Inside a robot's wrist, an idler gear passes torque between two others in a straight row. It needs a fixed stub to run on. Heights are from the floor of the gear room.

- The floor is iron, 14 mm thick, with a reamed Ø12 hole through it. Other parts turn close behind, so nothing may stick out there.
- The gear runs on a ball bearing, 15 × 32 × 9, which lies from 6 to 15 mm.
- Below the bearing, from 2 to 6 mm, the turning gear has a bore of only Ø28.
- The room's cover is at 27.8 mm, on its gasket.

Both meshes push the same way: 950 N on the bearing at peak, reversing. The room is full of grease. One is fitted per robot, 200 robots a year.

A stepped pin, pressed in from the gear side, is enough. Its shank is ground to Ø12.03 for the reamed hole and is 13 mm long, so it ends 1 mm inside the floor.

A Ø19 collar, 6 mm high, stops it on the floor and carries the bearing's inner ring at the right height. It leaves 4.5 mm to the turning gear's Ø28 bore.

The journal above is Ø15.01 and stops 0.5 mm below the top of the ring. An M5 screw with a large washer therefore clamps the ring and not the pin. The tapped hole for it is in the end.

The load acts 10.5 mm above the floor: 950 × 10.5 = 10 N m. On a Ø12 section, bored 4.2 mm for the screw, that bends the root with 60 MPa, reversing, which 42CrMo4 bears with ease. The pin is turned from bar, tapped, and ground on its two fits.

CAD program (build123d, mm):

```python
"""Idler pin, upright on z. The floor of the gear room, from which the brief counts heights, lies at z = 80."""

from math import hypot
from typing import NamedTuple
from build123d import *

LEAD = 1  # lead-in of seats and spigots
PRESS = 0.03  # the interference of a small pin
TIGHT = 0.012  # that of a ball bearing's rings (k5 and N7, with C3 clearance), and of the wrist's keyed gears
PITCH = {3: 0.5, 4: 0.7, 5: 0.8, 6: 1, 8: 1.25, 10: 1.5, 12: 1.75, 16: 2, 20: 2.5}
TAP_DRILL = {3: 2.5, 4: 3.3, 5: 4.2, 6: 5, 8: 6.8, 10: 8.5, 12: 10.2, 16: 14, 20: 17.5}
MOTOR_1_Z = 565
PINION_BEARING_AT = 98
BOX_BACK = -40
SPIGOT_FROM = 166
FORK_GAP = 66
CROSS_FLOOR = 80
TURRET_MODULE, TURRET_TEETH, TURRET_GEAR_Z, TURRET_GEAR_WIDE = 2.5, (26, 110), 382, 25
MODULE = 2
FACE = 16
SHIM = 0.5  # behind each mitre gear, picked at assembly to set its mesh
WHEEL_TEETH, PINION_TEETH = {4: 51, 5: 45, 6: 39}, {4: 39, 5: 45, 6: 36}  # stepped, so that each pinion passes the wheels behind its own by 2 mm
CROSS_TEETH = 33
GEAR_AT = {4: 128, 5: 98, 6: 76}
WHEEL_SPAN = {4: (128, 175), 5: (96, 132), 6: (76, 100)}  # each ends on the inner ring of its shaft's back bearing
SHAFT = {4: (62, 60, 50), 5: (42, 40, 26), 6: (23, 20, 0)}  # body, journals, bore
SET_SCREW = 6  # ISO 4026, as long as it is thick
BEARINGS = {"6002": (15, 32, 9), "6804": (20, 32, 7), "6808": (40, 52, 7), "6008": (40, 68, 15), "6911": (55, 80, 13), "6011": (55, 90, 18), "6012": (60, 95, 18), "32016": (80, 125, 29)}
RINGS = {"Shim 15": (15, 22, SHIM), "Shim 20": (20, 28, SHIM), "Shim 40": (40, 50, SHIM), "Support ring 55": (55, 68, 3), "Support ring 60": (60, 75, 3)}  # DIN 988


class Motor(NamedTuple):
    """An AC servo motor with brake and absolute encoder; flange face at z = 0, shaft toward +z."""
    square: float
    plate: float
    pilot: float
    circle: float
    screw: int
    shaft: float
    shaft_end: float
    body: float
    brake: float
    long: float
    cap: float
    socket: float  # of the power plug


LARGE = Motor(180, 18, 114.3, 200, 12, 35, 79, 195, 275, 310, 100, 223)
SMALL = Motor(130, 12, 110, 145, 8, 22, 55, 165, 225, 255, 84, 133)
SHAFT_SHOULDER = 7


def facing(side, at=0, centre=(0, 0)):
    """A face that looks along that side. Its x and y are y and z on an X face (z turned over on -X), x and z on a Y face (z turned over on +Y), x and y on a Z face (y turned over on -Z)."""
    u, v = centre
    origin = {"X": (at, u, v), "Y": (u, at, v), "Z": (u, v, at)}[side[1]]
    way = [(1 if side[0] == "+" else -1) * (side[1] == axis) for axis in "XYZ"]
    return Plane(origin, (0, 1, 0) if side[1] == "X" else (1, 0, 0), way)


class Holes(NamedTuple):
    """Holes that go into a face: "drill", "tap", "ream" or "seat" (a bore with a lead-in)."""
    face: Plane
    points: list
    d: float
    depth: float
    kind: str = "drill"
    through: bool = False
    sink: tuple = ()  # counterbore: diameter, depth
    lead: float = LEAD
    mouth: float = 0  # depth of the countersink on a hole that stays open

    def places(self):
        return [self.face.location * Pos(x, y, -self.sink[1] if self.sink else 0) for x, y in self.points]


def tapped(face, points, size, depth, through=False, mouth=0):
    return Holes(face, points, size, depth, "tap", through, mouth=mouth)


CENTRE = [(0, 0)]


def chamfered(profile):
    """A profile (r, z) in which a third size cuts that corner off."""
    points = []
    for before, corner, after in zip(profile[-1:] + profile[:-1], profile, profile[1:] + profile[:1]):
        if len(corner) == 2:
            points.append(corner)
            continue
        for other in (before, after):
            share = corner[2] / hypot(other[0] - corner[0], other[1] - corner[1])
            points.append((corner[0] + (other[0] - corner[0]) * share, corner[1] + (other[1] - corner[1]) * share))
    return points


def outline(points, radius=0):
    """A polygon, rounded by radius or by a corner's own third size."""
    area = sum(a[0] * b[1] - b[0] * a[1] for a, b in zip(points, points[1:] + points[:1]))
    points = points if area > 0 else points[::-1]
    with BuildSketch() as sketch:
        Polygon(*[p[:2] for p in points], align=None)
        for p in points:
            if size := (p[2] if len(p) > 2 else radius):
                fillet(sketch.vertices().sort_by_distance((p[0], p[1], 0))[0], size)
    return sketch.sketch


def spin(profile, face=Plane.XY, mode=Mode.ADD):
    """Revolves a profile (r, z) about a face's normal; a third size rounds that corner."""
    revolve(Plane(face.origin, face.x_dir, -face.y_dir) * outline(profile), Axis(face.origin, face.z_dir), mode=mode)


def turn(profile, face=Plane.XY, mode=Mode.ADD):
    """As spin; a third size chamfers that corner."""
    spin(chamfered(profile), face, mode)


def hole_form(h):
    r = h.d / 2
    if h.kind == "seat":
        side = [(r + h.lead, 0), (r, -h.lead), (r, -h.depth), (0, -h.depth)]
    elif h.through:
        side = [(r, 0), (r, -h.depth), (0, -h.depth)]
    elif h.kind == "tap":
        core, floor = TAP_DRILL[h.d] / 2, -h.depth - 2 * PITCH[h.d]
        side = [(r, 0), (r, -h.depth), (core, -h.depth), (core, floor), (0, floor - 0.6 * core)]
    else:
        side = [(r, 0), (r, -h.depth), (0, -h.depth - 0.6 * r)]
    if h.mouth:
        side = [(r + h.mouth, 0), (r, -h.mouth), *side[1:]]
    if h.sink:
        side = [(h.sink[0] / 2, 0), (h.sink[0] / 2, -h.sink[1]), (r, -h.sink[1]), *side[1:]]
    with BuildPart() as form:
        spin([(0, 0), *side])
    return form.part


def drill(*sets):
    for h in sets:
        form = hole_form(h)
        with Locations(*[h.face.location * Pos(x, y) for x, y in h.points]):
            add(form, mode=Mode.SUBTRACT)


def turned(profile, *holes):
    with BuildPart() as piece:
        turn(profile)
        drill(*holes)
    return piece.part


class Gear(NamedTuple):
    module: float
    teeth: int
    span: tuple  # of the teeth
    ends: tuple
    bore: float
    hub: float
    recess: tuple = ()  # at the upper end: diameter, depth
    keyed: bool = True
    nose: float = 0  # at the upper end: it reaches through a circlip to a bearing's inner ring
    holes: tuple = ()
    journal: tuple = ()  # on the hub: diameter, from, to, its shoulder's diameter
    lead: tuple = ()  # a chamfer on the ends of teeth that slide into mesh

    def profile(self):
        (low, high), (first, last), tip, bore, hub = self.span, self.ends, self.module * (self.teeth + 2) / 2, self.bore / 2, self.hub / 2
        before = [(hub, first, 0.5), (hub, low)] if first < low else []
        if self.journal:
            d, start, end, shoulder = self.journal
            before = [(hub, first, 0.5), (hub, start - 4), (d / 2, start - 1), (d / 2, end), (shoulder / 2, end), (shoulder / 2, low)]
        after = [(hub, high), (hub, last, 0.5)] if last > high else []
        if self.nose:
            after = [(hub, high), (hub, last - WHEEL_NOSE), (self.nose / 2, last - WHEEL_NOSE), (self.nose / 2, last)]
        inside = [(self.recess[0] / 2, last, 0.5), (self.recess[0] / 2, last - self.recess[1]), (bore, last - self.recess[1])] if self.recess else [(bore, last, 0.5)]
        return [(bore, first, 0.5), *before, (tip, low, *self.lead), (tip, high, *self.lead), *after, *inside]


def set_screw_hole(hub, bore, at):
    """Through a hub, a quarter turn from its keyway."""
    return tapped(facing("+Y", hub / 2, (0, at)), CENTRE, SET_SCREW, (hub - bore) / 2 + 0.5, True)


WHEEL_HUB, WHEEL_NOSES, WHEEL_NOSE = {4: 74, 5: 54, 6: 36}, {4: 0, 5: 44, 6: 24}, 6
WHEEL_HOLES = {axis: set_screw_hole(WHEEL_HUB[axis], SHAFT[axis][1], at) for axis, at in ((4, SPIGOT_FROM - 8), (5, GEAR_AT[5] + FACE + 6))}
PINION_END = {4: GEAR_AT[4] + FACE + 1, 5: GEAR_AT[5] + FACE + 1, 6: SMALL.shaft_end - BOX_BACK + 2}
CROSS_TO = CROSS_FLOOR + 2 + FACE
GEARS = {
    "Turret pinion": Gear(TURRET_MODULE, TURRET_TEETH[0], (MOTOR_1_Z - TURRET_GEAR_Z - TURRET_GEAR_WIDE - 2, MOTOR_1_Z - TURRET_GEAR_Z + 2), (SHAFT_SHOULDER, MOTOR_1_Z - TURRET_GEAR_Z + 2), LARGE.shaft, 54, (46, 17),
                          journal=(BEARINGS["6011"][0] + TIGHT, PINION_BEARING_AT, PINION_BEARING_AT + BEARINGS["6011"][2] + RINGS["Support ring 55"][2], 58)),
    **{f"Pinion {axis}": Gear(MODULE, teeth, (GEAR_AT[axis] + BOX_BACK - 1, GEAR_AT[axis] + BOX_BACK + FACE + 1), (SHAFT_SHOULDER, PINION_END[axis] + BOX_BACK), SMALL.shaft, 40, lead=(LEAD,)) for axis, teeth in PINION_TEETH.items()},
    **{f"Wheel {axis}": Gear(MODULE, teeth, (GEAR_AT[axis], GEAR_AT[axis] + FACE), WHEEL_SPAN[axis], SHAFT[axis][1], WHEEL_HUB[axis], nose=WHEEL_NOSES[axis],
                             holes=(WHEEL_HOLES[axis],) if axis in WHEEL_HOLES else (), lead=(LEAD,)) for axis, teeth in WHEEL_TEETH.items()},
    "Cross gear": Gear(MODULE, CROSS_TEETH, (CROSS_FLOOR + 2, CROSS_TO), (CROSS_FLOOR, CROSS_TO), 15, 23),
    "Idler gear": Gear(MODULE, CROSS_TEETH, (CROSS_FLOOR + 2, CROSS_TO), (CROSS_FLOOR + 2, CROSS_TO), 28, 40, (BEARINGS["6002"][1] - TIGHT, 12), False),
}
IDLER_SEAT = CROSS_TO - GEARS["Idler gear"].recess[1]
IDLER_TOP = IDLER_SEAT + BEARINGS["6002"][2]
IDLER_PROFILE = [(0, FORK_GAP + 1), (6 + PRESS / 2, FORK_GAP + 1, 0.5), (6 + PRESS / 2, CROSS_FLOOR), (9.5, CROSS_FLOOR), (9.5, IDLER_SEAT), (7.5 + TIGHT / 2, IDLER_SEAT), (7.5 + TIGHT / 2, IDLER_TOP - 0.5, 0.5), (0, IDLER_TOP - 0.5)]
IDLER_HOLES = {"end": tapped(facing("+Z", IDLER_TOP - 0.5), CENTRE, 5, 14)}

result = turned(IDLER_PROFILE, *IDLER_HOLES.values())
```
